When a robot overruns its swing, a steel stop pin, 35 mm thick, tips over and comes to rest across one of two of these dowels, pressing on it with up to 250 kN. Each dowel sits in reamed 25 mm holes through both cheeks of an iron fork, which is about 78 mm wide there with a 37 mm slot in the middle for the pin; it must stay straight and in place while the pin bends, and be usable again afterwards. The fork stands in die spray, away from any oil, and 800 dowels are needed a year.

The pin is meant to bend and the dowel is not, so the dowel has to be much the harder of the two. Each of its two shear planes carries 125,000 / 491 = 255 MPa. Taken as a beam resting on the slot's edges, with the load spread over the pin's 35 mm, it bends at about 125,000 × (18.5 − 8.75) / 1,534 = 794 MPa. Mild steel would yield; 42CrMo4, oil hardened to 48 HRC, has ample room.

It is a plain cylinder, turned, hardened, then ground to 25.06 mm. That 0.06 mm of oversize holds it in the fork without a screw or a head, and lets it be driven out. At 76 mm long it fills both cheeks and ends just below their outer faces. A 1 mm chamfer at each end starts it in the hole. The ground surface is left bare, because a coating would upset the fit.

The model, in CadQuery:

```python
"""Stop dowel."""

import cadquery as cq

PRESS = 0.03
STOP_FORK = (76, 216)
STOP_DOWEL = 25

result = (
    cq.Workplane("XY")
    .circle((STOP_DOWEL + 2 * PRESS) / 2)
    .extrude(STOP_FORK[0])
    .faces("<Z or >Z")
    .edges()
    .chamfer(1)
)
```
